Along the front of a sliding carriage, 320 long, we want a guard over the guide blocks; 200 a year. Measure down from the carriage's top and sideways from mid-length.

It mounts on the carriage's side, under a lip that is 3 thick and stands out 5. The M4 threads are 10 down, at 40 and 120 each way, and 9 deep. M5 threads for a sensor flag or chain bracket, 17 down at 88.5 and 108.5 each way, must stay reachable. From 22 down, the sides of the moving guide blocks lie in the same plane as the mounting face, and the guard mustn't press on them. A grease nipple with a 9 mm hexagon sticks out at 151 each way, 30 down. The fixed beam's top is 60 down. It's dry indoors, with no load but a knock.

The guard is flat, so it is laser cut from 5 mm 6061-T6, as thick as the lip is wide, and its face ends flush with the lip. It is 54.5 high: 0.5 below the lip for the cut edge, and 2 above the beam.

The guide blocks lie level with the mounting face and would touch a flat sheet. The inner side is therefore milled back 0.5 from 21 down, just above the blocks, and only the strip above that bears on the carriage.

At each end a notch 14.5 long and 12 high goes round the nipple. It is open at the end, so the guard comes off sideways with the nipples in place. Four M4 button heads hold it, and four 5.5 holes give access to the M5 threads. It is deburred and anodised.

CAD program (CadQuery, mm):

```python
"""Front skirt. Its outer face lies on z = 0, its lower edge on y = 0.

The heights below count up from the beam's underside, 150 under the carriage's top; only NIPPLE_Z counts from RAIL_Z.
"""

import cadquery as cq

GRID = 45  # pitch of the beam's slots and cores
BEAM_H = 2 * GRID
LASER_GAP = 0.5  # beside a laser-cut edge
CLEARANCE = {4: 4.5, 5: 5.5, 6: 6.6, 8: 9}
CAR_L = 320
CAR_TOP = 150
CAR_LIP = 3
SKIRT_T, SKIRT_Z, SKIRT_R = 5, 92, 1
SKIRT_H = CAR_TOP - CAR_LIP - LASER_GAP - SKIRT_Z
SKIRT_SCREW_X, SKIRT_SCREW_Z = (-120, -40, 40, 120), 140
FLAG_X = (-108.5, -88.5, 88.5, 108.5)
FLAG_Z = 133
NOTCH_L, NOTCH_H = 14.5, 12  # round the nipples
SKIRT_RELIEF, SKIRT_RELIEF_Z = 0.5, 129  # clears the guide blocks
RAIL_SEAT = 2
RAIL_Z = BEAM_H - RAIL_SEAT
NIPPLE_Z = 32

notches = (
    cq.Workplane("XY", origin=(0, RAIL_Z + NIPPLE_Z - SKIRT_Z, 0))
    .rarray(CAR_L, 1, 2, 1)
    .rect(2 * NOTCH_L, NOTCH_H)
    .extrude(SKIRT_T)
    .edges("|Z")
    .fillet(SKIRT_R)
)
relief = cq.Workplane("XY", origin=(0, 0, SKIRT_T - SKIRT_RELIEF)).box(
    CAR_L, SKIRT_RELIEF_Z - SKIRT_Z, SKIRT_RELIEF, centered=(True, False, False)
)

skirt = (
    cq.Workplane("XY")
    .box(CAR_L, SKIRT_H, SKIRT_T, centered=(True, False, False))
    .edges("|Z")
    .fillet(SKIRT_R)
    .cut(notches)
    .cut(relief)
    .faces(">Z")
    .workplane(origin=(0, 0, SKIRT_T))
    .pushPoints([(x, SKIRT_SCREW_Z - SKIRT_Z) for x in SKIRT_SCREW_X])
    .hole(CLEARANCE[4])
    .faces(">Z")
    .workplane(origin=(0, 0, SKIRT_T))
    .pushPoints([(x, FLAG_Z - SKIRT_Z) for x in FLAG_X])
    .hole(CLEARANCE[5])
)

result = skirt
```
